Three of these per reducer, 1,200 a year, drive two discs in opposite orbits of 2.5 mm: lower towards −x, upper towards +x. Heights are in mm from the output face.

- Taper bearing cones, 30 bore, at 31.5 to 51.5 and 99.5 to 119.5, pressed on.
- Washers, 30.5 bore, at 51.5 to 54 and 97 to 99.5, resting against the shaft's shoulders.
- Roller sets, 45 bore, 21 wide, one in each half of 54 to 97, running directly on the shaft.
- A sleeve, 30.1 bore, at 119.5 to 152.5.
- A gear at 152.5 to 166 with an internal spline: 26 teeth, module 1, 20° pressure angle, 24.8 inside, 28.3 outside. A 0.5 washer, 28.1 bore, lies on it. Both must come off upwards.

The bore round the lower bearing ends at 27.25; stay above that and below 185. Each roller set presses with 58 kN for a moment. The gear brings 140 N m and a side force of 2.9 kN.

Rollers run straight on the shaft, so it is 16MnCr5: turned from bar, hobbed, case-hardened and ground. Two 45 mm eccentrics stand opposite each other, with 30 mm journals beyond them. Reliefs between and beside the eccentrics let the grinding wheel run out.

A 20 mm neck, 14 mm long, gives the hob its run-out below the spline and is the weakest section for the drive. With 140 N m and 2.9 kN acting 25 mm away, the nominal stress is √(92² + 3 × 89²) = 180 MPa, moderate for this steel.

The spline teeth are 0.02 mm thinner than their spaces, so the gear slides on with little play. A circlip groove above the gear lets gear and washer off upwards.

A reamed 4 mm hole in the lower end lies in line with the throws. It clocks the lathe jaws, the hob and the grinder alike.

Each end has a 60° centre hole on the journals' axis, 3.15 mm with a 6.7 mm mouth. Without them, the journals on either side of the eccentrics cannot be ground between centres in one holding. Both are lapped after hardening, before the shaft is ground. At the lower end, 3.15 mm of the face stays between the mouths of centre hole and reamed hole.

The part in CadQuery (millimetres):

```python
"""Crankshaft."""

import math
import cadquery as cq

LEAD = 1  # lead-in chamfer of the large seats, and of edges that a hand meets
BREAK = 0.5  # lead-in chamfer of small bores and pieces
EDGE = 0.3  # chamfer that only takes the sharpness off an edge
PRESSURE_ANGLE = 20
PLANET_TEETH = 52
THROW = 2.5  # eccentricity
MAIN_INNER_W = 36
RIM_H = 18  # the carrier's rim, under the lower main bearing
ROOM_H = 43  # the room of the two discs
ROOM_Z0 = RIM_H + MAIN_INNER_W
ROOM_Z1 = ROOM_Z0 + ROOM_H
ROOM_MID = ROOM_Z0 + ROOM_H / 2
FLANGE_H = 54
FLANGE_Z1 = ROOM_Z1 + FLANGE_H
TAPER_BORE = 30
TAPER_CONE_W = 20
ECCENTRIC_D = 45
WASHER_T = 2.5
CONE_LOW_Z = ROOM_Z0 - WASHER_T  # the cones' backs
CRANK_Z0 = CONE_LOW_Z - TAPER_CONE_W
JOURNAL_D = TAPER_BORE + 0.015  # m6
WAIST_D, WAIST_H = 38, 3  # grinding relief between the eccentrics
UNDERCUT_D, UNDERCUT_H = 28.4, 2.5  # grinding relief beside them
ROOT_R = 0.8  # in the corners of neck and reliefs
RELIEFS = [(UNDERCUT_D, ROOM_Z0 - UNDERCUT_H / 2, UNDERCUT_H), (WAIST_D, ROOM_MID, WAIST_H), (UNDERCUT_D, ROOM_Z1 + UNDERCUT_H / 2, UNDERCUT_H)]
DATUM_D, DATUM_H, DATUM_R = 4, 8, 9  # a reamed hole in the lower end, in line with the throws: it clocks jaws, hob and grinder
CENTRE_HOLE_D, CENTRE_HOLE_MOUTH, CENTRE_HOLE_H = 3.15, 6.7, 6  # in both ends: the journals are ground between centres
NECK_D, NECK_H = 20, 14  # the hob's run-out
SPLINE_MODULE = 1
SPLINE_TEETH = PLANET_TEETH // 2  # a step of the spline is two teeth of the gear, so a planet is in time however it goes on
SPLINE_D = SPLINE_MODULE * (SPLINE_TEETH + 2)
SPLINE_PLAY = 0.02  # comes off the crank's teeth
PLANET_W = 13.5
PLANET_Z = FLANGE_Z1 + 1.5
SPLINE_Z = PLANET_Z - 4
NECK_Z = SPLINE_Z - NECK_H
CRANK_Z1 = PLANET_Z + PLANET_W + 5
SUPPORT_T = 0.5
SUPPORT_Z = PLANET_Z + PLANET_W
CLIP_T, CLIP_GROOVE, CLIP_SLOT = 1.5, 26.6, 1.6
CLIP_Z = SUPPORT_Z + SUPPORT_T


def polar(radius, angle):
    return radius * math.cos(math.radians(angle)), radius * math.sin(math.radians(angle))


def turned(*corners, x=0):
    """A solid turned about the upright axis at x, from corners (diameter, z) or (diameter, z, chamfer) of its half section."""
    points = []
    for k, (d, z, *size) in enumerate(corners):
        if not size:
            points.append((d / 2, z))
            continue
        for other in (corners[k - 1], corners[(k + 1) % len(corners)]):
            dx, dz = other[0] / 2 - d / 2, other[1] - z
            part = size[0] / math.hypot(dx, dz)
            points.append((d / 2 + dx * part, z + dz * part))
    return cq.Workplane("XZ", origin=(x, 0, 0)).polyline(points).close().revolve(360, (0, 0), (0, 1))


def flank(module, teeth, thinner, r0, r1, steps=4):
    """Points (radius, degrees from the tooth's middle) up an involute flank."""
    alpha = math.radians(PRESSURE_ANGLE)
    base = module * teeth / 2 * math.cos(alpha)
    half = (math.pi / 2 - thinner / module) / teeth + math.tan(alpha) - alpha
    radii = [max(r0, base) + (r1 - max(r0, base)) * (k / steps) ** 1.5 for k in range(steps + 1)]
    rolls = [math.acos(min(base / r, 1)) for r in radii]
    return [(r, math.degrees(half - math.tan(a) + a)) for r, a in zip(radii, rolls)]


def toothed(module, teeth, thinner, root_d, tip_d):
    """The outline of an involute spline with its root below the base circle, with a tooth on +x."""
    side = flank(module, teeth, thinner, root_d / 2, tip_d / 2)
    pitch, foot, tip = 360 / teeth, side[0][1], side[-1][1]
    outline = cq.Workplane("XY").moveTo(*polar(root_d / 2, -foot))
    for middle in (pitch * k for k in range(teeth)):
        outline = (
            outline.lineTo(*polar(side[0][0], middle - foot))
            .spline([polar(r, middle - a) for r, a in side[1:]], includeCurrent=True)
            .threePointArc(polar(tip_d / 2, middle), polar(tip_d / 2, middle + tip))
            .spline([polar(r, middle + a) for r, a in side[-2::-1]], includeCurrent=True)
            .lineTo(*polar(root_d / 2, middle + foot))
            .threePointArc(polar(root_d / 2, middle + pitch / 2), polar(root_d / 2, middle + pitch - foot))
        )
    return outline.close()


root = SPLINE_D - 4.5 * SPLINE_MODULE
crank = turned(
    (0, CRANK_Z0), (JOURNAL_D, CRANK_Z0, LEAD), (JOURNAL_D, NECK_Z, LEAD), (NECK_D, NECK_Z), (NECK_D, SPLINE_Z), (SPLINE_D, SPLINE_Z, BREAK),
    (SPLINE_D, CLIP_Z + CLIP_T - CLIP_SLOT), (CLIP_GROOVE, CLIP_Z + CLIP_T - CLIP_SLOT), (CLIP_GROOVE, CLIP_Z + CLIP_T),
    (SPLINE_D, CLIP_Z + CLIP_T), (SPLINE_D, CRANK_Z1, BREAK), (0, CRANK_Z1))
crank = crank.edges("%CIRCLE").filter(lambda e: abs(e.radius() - NECK_D / 2) < 1e-6).fillet(ROOT_R)

for way in (-1, 1):  # eccentrics, 45 h5, with a lead-in for the roller sets
    far = ROOM_MID + way * ROOM_H / 2
    crank = crank.union(turned((0, ROOM_MID), (ECCENTRIC_D, ROOM_MID), (ECCENTRIC_D, far, BREAK), (0, far), x=way * THROW))

for d, z, width in RELIEFS:  # reliefs for the grinding wheel
    relief = cq.Sketch().push([(d / 2 + ECCENTRIC_D / 2, z)]).rect(ECCENTRIC_D, width).reset().vertices().fillet(ROOT_R).reset()
    crank = crank.cut(cq.Workplane("XZ").placeSketch(relief).revolve(360, (0, 0), (0, 1)))

for way in (-1, 1):  # journals and eccentrics are chamfered towards their reliefs
    for d, x, wall in ((JOURNAL_D, 0, ROOM_H / 2 + UNDERCUT_H), (ECCENTRIC_D, way * THROW, WAIST_H / 2)):
        z = ROOM_MID + way * wall
        crank = crank.cut(turned(
            (d + 2 * EDGE, z + 2 * way * EDGE), (d - 4 * EDGE, z - way * EDGE), (d + 2 * EDGE, z - way * EDGE), x=x))

spline_h = CRANK_Z1 - SPLINE_Z
teeth = toothed(SPLINE_MODULE, SPLINE_TEETH, SPLINE_PLAY, root, SPLINE_D + 0.2).extrude(spline_h)
gaps = cq.Workplane("XY").circle(SPLINE_D).extrude(spline_h).cut(teeth)
crank = crank.cut(gaps.translate((0, 0, SPLINE_Z)))

point = DATUM_D / 2 * math.tan(math.radians(20))
crank = crank.cut(turned(  # 4 H7
    (0, CRANK_Z0), (DATUM_D + 2 * BREAK, CRANK_Z0), (DATUM_D, CRANK_Z0 + BREAK), (DATUM_D, CRANK_Z0 + DATUM_H),
    (0, CRANK_Z0 + DATUM_H + point), x=DATUM_R))

cone = (CENTRE_HOLE_MOUTH - CENTRE_HOLE_D) / 2 / math.tan(math.radians(30))
point = CENTRE_HOLE_D / 2 * math.tan(math.radians(30))
for end, way in ((CRANK_Z0, 1), (CRANK_Z1, -1)):  # 60 degree centre holes, lapped after hardening
    crank = crank.cut(turned(
        (0, end), (CENTRE_HOLE_MOUTH, end), (CENTRE_HOLE_D, end + way * cone), (CENTRE_HOLE_D, end + way * CENTRE_HOLE_H),
        (0, end + way * (CENTRE_HOLE_H + point))))

result = crank
```
